In a solar module, this layer embeds the cells from behind and bonds them to the rear cover.

- The glass and its front film measure 1,176 x 1,979 mm; it bonds to that film round the cells.
- Depths run backward from the cells' front faces. The 120 half cells, 182 x 91 mm, take 0 to 0.18 mm, and 0.3 mm wires lie on their backs. Ribbons take 0 to 0.4 mm, except at two short bridges, which take 0.2 to 0.6 mm.
- The bridges must be hidden in white from the front. A separate cover insulates behind them.
- Pairs of upright ribbon ends pass through at the module's centre and 369.6 mm to each side, each pair 8 x 2.2 mm. A box with a 62 x 14 mm floor window covers each.
- The laminator runs near 145 °C; service is -40 to 85 °C.
- 500,000 a year.

This layer has to flow into every space round the cells and then stay put. I choose a white EVA film, entered as LDPE in the product's parts list, that melts in the laminator and cross-links there, so it doesn't creep at 85 °C. It is cut from the roll to the glass's size.

The finished depth is 0.66 mm. Cells and wires reach 0.18 + 0.3 = 0.48 mm, so 0.18 mm covers the wires. The bridges reach 0.6 mm and keep 0.06 mm behind them, with 0.2 mm of white in front. At 0.5 mm the bridges would stick out.

The cells fill about 85% of the area, which is worth 0.15 mm of depth, so film of 0.5 mm from the roll fills the layer.

Three openings of 10 x 12 mm let the ribbon ends through, with 3.9 mm free on their faces and 2 mm at their edges. They lie wholly inside the boxes' windows, and their corners are rounded to 2 mm.

CAD program (build123d, mm):

```python
"""Rear encapsulant. As laminated: the film has flowed round cells, wires and ribbons, and shut round the two bridges."""

from math import pi, radians, tan
from build123d import *

CELL_W, CELL_H, CELL_T, CELL_CHAMFER = 182, 91, 0.18, 4
COLUMNS, ROWS = 6, 10  # in each half
GAP, CENTRE_GAP = 2.8, 22.6
PITCH_X, PITCH_Y = CELL_W + GAP, CELL_H + GAP
GROUP_PITCH = 2 * PITCH_X
FIELD_END = CENTRE_GAP / 2 + ROWS * PITCH_Y - GAP
WIRES = 9
WIRE_D = 0.3
WIRE_PITCH = 18.2
TO_END = 16
RIBBON_W, RIBBON_T, RIBBON_L = 8, 0.4, 346
END_RIBBON_Y = FIELD_END + 14
LEAD_X, LEAD_END, BEND_R = 0.7, 10, 0.4  # ribbon ends that rise into the boxes and fold apart onto the terminals
BRIDGE_L = GROUP_PITCH - RIBBON_L  # between the groups the centre ribbons are joggled back into the white rear film
JOGGLE_H, JOGGLE_ANGLE = 0.2, 5
JOGGLE_RUN = JOGGLE_H / tan(radians(JOGGLE_ANGLE))
LENGTH = 1985
WIDTH = 1182
LIP = 3
GLASS_T, FRONT_T, REAR_T, SEAL_T, INSET = 3.2, 0.45, 0.66, 0.5, 3
BACKSHEET_PLIES = {"primer": 0.025, "PET": 0.3, "PVDF": 0.025}  # from the encapsulant to the weather
BACKSHEET_T = round(sum(BACKSHEET_PLIES.values()), 2)
BOND = 0.02  # drawn each side of the front film, which in truth wets glass and cells without a gap
PANE = (WIDTH - 2 * INSET, LENGTH - 2 * INSET)
OPENING = (10, 12, 2)  # in rear film and backsheet under each box
GLASS_Z = LIP + SEAL_T
FRONT_Z = GLASS_Z + GLASS_T + BOND
CELL_Z = FRONT_Z + FRONT_T + BOND
BACKSHEET_Z = CELL_Z + REAR_T
BACK_Z = BACKSHEET_Z + BACKSHEET_T
BOX_WALL = 2
BED_T = 1
BOX_Z = BACK_Z + BED_T
TERMINAL_T = 0.8
REST = (1.2, 7, 1.5)
TERMINAL_Z = BOX_WALL + REST[2]
TERMINAL_TOP = TERMINAL_Z + TERMINAL_T
FOLD_H = BOX_Z + TERMINAL_TOP + RIBBON_T - CELL_Z
LEAD_H = FOLD_H + LEAD_END - LEAD_X - 2 * (BEND_R + RIBBON_T) + pi / 2 * (BEND_R + RIBBON_T / 2)
BASE = (Align.CENTER, Align.CENTER, Align.MIN)
COLUMN_XS = [(i - (COLUMNS - 1) / 2) * PITCH_X for i in range(COLUMNS)]
WIRE_XS = [(i - (WIRES - 1) / 2) * WIRE_PITCH for i in range(WIRES)]
GROUP_XS = [-GROUP_PITCH, 0, GROUP_PITCH]
GAP_YS = [(CENTRE_GAP - GAP) / 2 + i * PITCH_Y for i in range(ROWS + 1)]
TURNED = Rot(Z=180)
STRINGS = [(Pos(x, 0) * Rot(Z=180 * half), column, half) for half in (0, 1) for column, x in enumerate(COLUMN_XS)]
CELL_PLACES = [at * Pos(0, y + PITCH_Y / 2) for at, _, _ in STRINGS for y in GAP_YS[:-1]]
END_RIBBON_PLACES = [Pos(x, y) for y in (END_RIBBON_Y, -END_RIBBON_Y) for x in GROUP_XS]
SHORT_RIBBON_PLACES = [Pos(-GROUP_PITCH, 0) * TURNED, Pos(GROUP_PITCH, 0)]
LONG_RIBBON_PLACES = [Pos(x, 0) for x in GROUP_XS[:-1]]


def make_half_cell():
    with BuildPart() as cell:
        Box(CELL_W, CELL_H, CELL_T, align=BASE)
        chamfer(cell.edges().filter_by(Axis.Z).group_by(Axis.Y)[-1], CELL_CHAMFER)
    return cell.part


def lead_ribbon(end, folded):
    """Lies from LEAD_X to end; its raised end is threaded through the box, then folded onto the terminal."""
    with BuildPart() as ribbon:
        with BuildSketch(Plane.XZ), Locations((LEAD_X, 0)):
            loop = RectangleRounded(2 * end, FOLD_H if folded else 2 * LEAD_H, BEND_R + RIBBON_T, align=Align.MIN)
            offset(loop, -RIBBON_T, mode=Mode.SUBTRACT)
            Polygon((0, 0), (end - LEAD_X, 0), (end - LEAD_X, 1), (LEAD_END - LEAD_X, 1), (LEAD_END - LEAD_X, LEAD_H),
                    (0, LEAD_H), align=None, mode=Mode.INTERSECT)
        extrude(amount=RIBBON_W / 2, both=True)
    return ribbon.part


def make_end_ribbon():
    with BuildPart() as ribbon:
        Box(RIBBON_L, RIBBON_W, RIBBON_T, align=BASE)
    return ribbon.part


def make_short_centre_ribbon(folded=True):
    return lead_ribbon(RIBBON_L / 2, folded)


def make_long_centre_ribbon(folded=True):
    """Puts two groups in series; the white film closes over the front of the bridge between them."""
    foot = PITCH_X - BRIDGE_L / 2
    start, middle = foot - RIBBON_W, RIBBON_T / 2
    with BuildPart() as ribbon:
        add(lead_ribbon(start, folded))
        with BuildSketch(Plane.XZ):
            with BuildLine():
                FilletPolyline((start, middle), (foot, middle), (foot + JOGGLE_RUN, middle + JOGGLE_H),
                               (PITCH_X, middle + JOGGLE_H), radius=BEND_R + middle)
            trace(line_width=RIBBON_T)
        extrude(amount=RIBBON_W / 2, both=True)
        mirror(about=Plane.YZ.offset(PITCH_X))
    return ribbon.part


def wire_tracks():
    with BuildSketch() as tracks, Locations([(x + dx, 0) for x in COLUMN_XS for dx in WIRE_XS]):
        Rectangle(WIRE_D, 2 * (GAP_YS[-1] + TO_END))
    return tracks.sketch


def pierced_sheet(thickness):
    with BuildPart() as sheet:
        with BuildSketch():
            Rectangle(*PANE)
            with Locations([(x, 0) for x in GROUP_XS]):
                RectangleRounded(*OPENING, mode=Mode.SUBTRACT)
        extrude(amount=thickness)
    return sheet.part


with BuildPart() as film:
    add(pierced_sheet(REAR_T))
    for places, piece in ((END_RIBBON_PLACES, make_end_ribbon()), (SHORT_RIBBON_PLACES, make_short_centre_ribbon()),
                          (LONG_RIBBON_PLACES, make_long_centre_ribbon()), (CELL_PLACES, make_half_cell())):
        with Locations(places):
            add(piece, mode=Mode.SUBTRACT)
    extrude(wire_tracks(), CELL_T + WIRE_D, mode=Mode.SUBTRACT)

result = film.part
```
